The ankle of our walking brace needs side bearings for the foot's steel stirrup, one on each side of it, so four a brace and 200 a year.

Datum is the 12 mm ankle pin; x is down, y fore and aft. The stirrup's head is 5.6 thick and swings 13.5° each way in a housing pocket 14.2 deep. The head reaches 12 above the pin, and its neck below is 30 wide. The pocket's roof is at x −15. Beside the pin, keep within y ±10.5: a spring works behind and a stop screw in front. Below, the pocket opens between two lips, which run from (17.9, ±19.7) toward (34.4, ±23.7). The housing is round there, 31 radius, so they end at (22.9, ±20.9).

A foot load of 1,000 N acts 62 mm to one side of the stirrup, so the cheeks take 62 N m of roll. Grease, sweat, a stroke at every step; side play about 0.2 in all.

Steel has to rub on something softer that runs with little grease, so the cheek is acetal. Over contacts some 30 mm apart, 62 N m gives about 2 kN. Spread over the 30 mm wide neck, that is about 5 MPa. The contact above the pin is smaller and sees an estimated 20 MPa, which acetal also bears.

Thickness is the size that counts: (14.2 − 5.6 − 0.2) / 2 = 4.2 mm. Sheet does not come that exact, so the outline is cut from it and both sides are faced.

Beside the pin the cheek is 20.6 mm wide, clear of spring and stop screw. Below, it spreads to fill the mouth between the lips, 0.2 mm off them, and ends on a radius of 30.8, just inside the housing. That spread does two jobs: it supports the neck as far from the pin as possible, and it keeps the cheek from turning with the stirrup.

The hole is 12.2 mm, so the cheek hangs loosely on the pin and needs no fastening. It is symmetric and fits either side.

The part in CadQuery (millimetres):

```python
"""Ankle cheek. Hangs on the pin, and is kept from turning by the lips."""

import math
import cadquery as cq


def sin(degrees):
    return math.sin(math.radians(degrees))


def cos(degrees):
    return math.cos(math.radians(degrees))


ANKLE_RANGE = (-10, 15)
OVERRUN = 2  # degrees that the mouth leaves past the end of the stop screw's range
ANKLE_R = 31
CHEEK_T, CHEEK_PLAY, CHEEK_EDGE, CHEEK_CORNER = 4.2, 0.1, 0.2, 9  # the head runs between two cheeks, which are faced to size and take the foot's roll
POCKET_ROOF = 15
POCKET_LIP = 22
ANKLE_CORNER = 3.2
ANKLE_PIN = (12, 28)
SPRING_ARM = 17.5
CHANNEL_W = 14
STIRRUP_W = 30
ANKLE_SWING = (ANKLE_RANGE[1] + OVERRUN - ANKLE_RANGE[0]) / 2


def rounded(corners, thickness):
    """A plate through corners (x, y, radius)."""
    plate = cq.Workplane("XY").polyline([c[:2] for c in corners]).close().extrude(thickness)
    for x, y, radius in corners:
        if radius:
            corner = cq.selectors.NearestToPointSelector((x, y, thickness / 2))
            plate = plate.edges("|Z").edges(corner).fillet(radius)
    return plate


def swung(x, y, angle):
    return x * cos(angle) - y * sin(angle), x * sin(angle) + y * cos(angle)


MOUTH = [swung(x, STIRRUP_W / 2, ANKLE_SWING) for x in (POCKET_LIP, ANKLE_R + 8)]

top, half = CHEEK_EDGE - POCKET_ROOF, SPRING_ARM - CHANNEL_W / 2 - CHEEK_EDGE
lip = [(x, y - CHEEK_EDGE, 0) for x, y in MOUTH]
side = [(top, half, CHEEK_CORNER), (POCKET_ROOF - 1, half, ANKLE_CORNER), *lip]
ring = (
    cq.Workplane("XY")
    .circle(ANKLE_R - CHEEK_EDGE)
    .circle(ANKLE_PIN[0] / 2 + CHEEK_PLAY)
    .extrude(CHEEK_T)
)
cheek = rounded([*side, *[(x, -y, r) for x, y, r in side[::-1]]], CHEEK_T).intersect(ring)

result = cheek
```
